This is the curved side wall of a centrifugal fan housing, 800 a year. Take the shaft's axis as the datum, X to the right and Y to the rear, seen from above. The impeller is 340 mm across and turns anticlockwise at 2,800 rpm, moving 1,000 m³/h.

The wall stands between two flat steel plates 116 mm apart, which it joins. Air leaves to the left through a flat guard 254 mm long and as high as the gap. The guard's middle is at X -166, Y 138, and it leans 7° from the Y axis, its rear end to the right. The wall must start and finish at the guard's ends. The upper plate covers X -210 to 260 and Y -230 to 285; stay inside it. Clean air, indoors. Keep at least 10 mm from the impeller.

The wall has to open steadily round the impeller so that the air slows on its way to the outlet. A true spiral needs a changing radius, which is slow to roll. Three quarter arcs of 193, 221 and 249 mm radius, joined by straights, come close to it.

Measured from the impeller's edge, the gap is 12 mm at the start, then 40, 68 and 96 mm at each following quarter turn. The outlet is 258 x 116 mm, so the air crosses it at 0.278 / 0.030 = 9.3 m/s, before the guard's bars.

The material is 1.5 mm DC01 steel. One strip about 1,220 mm long is laser cut, rolled and stitch-welded between the plates, then powder-coated with them. Its smallest radius is over 100 times its thickness, so it rolls without creasing. The strip is a plain 116 mm high, with no flanges: the plates hold its edges.

The part in OpenSCAD (millimetres):

```openscad
// Scroll.

$fn = 360;

skin = 1.5;
scroll_h = 116;
scroll_corners = [[-182, 10], [-182, -210], [238, -210], [238, 266], [-150, 266]];
scroll_radii = [193, 221, 249];

left = scroll_corners[0][0];
start_y = scroll_corners[0][1];
bottom = scroll_corners[1][1];
right = scroll_corners[2][0];
top = scroll_corners[3][1];
end_x = scroll_corners[4][0];

r1 = scroll_radii[0];
r2 = scroll_radii[1];
r3 = scroll_radii[2];

// Radii of the outer face
o1 = r1 + skin;
o2 = r2 + skin;
o3 = r3 + skin;

// Centres of the round corners
c1 = [left + r1, bottom + r1];
c2 = [right - r2, bottom + r2];
c3 = [right - r3, top - r3];

// Points of a quarter circle between two angles
function arc(centre, r, from, to) =
    let (steps = $fn / 4)
    [for (i = [0 : steps])
        let (a = from + (to - from) * i / steps)
        centre + r * [cos(a), sin(a)]];

// The section of a sheet that lies on one side of a line with round corners
module section() {
    polygon(concat(
        // inner face
        [[left, start_y]],
        arc(c1, r1, 180, 270),
        arc(c2, r2, 270, 360),
        arc(c3, r3, 0, 90),
        [[end_x, top]],
        // outer face
        [[end_x, top + skin]],
        arc(c3, o3, 90, 0),
        arc(c2, o2, 360, 270),
        arc(c1, o1, 270, 180),
        [[left - skin, start_y]]
    ));
}

linear_extrude(height = scroll_h)
    section();
```
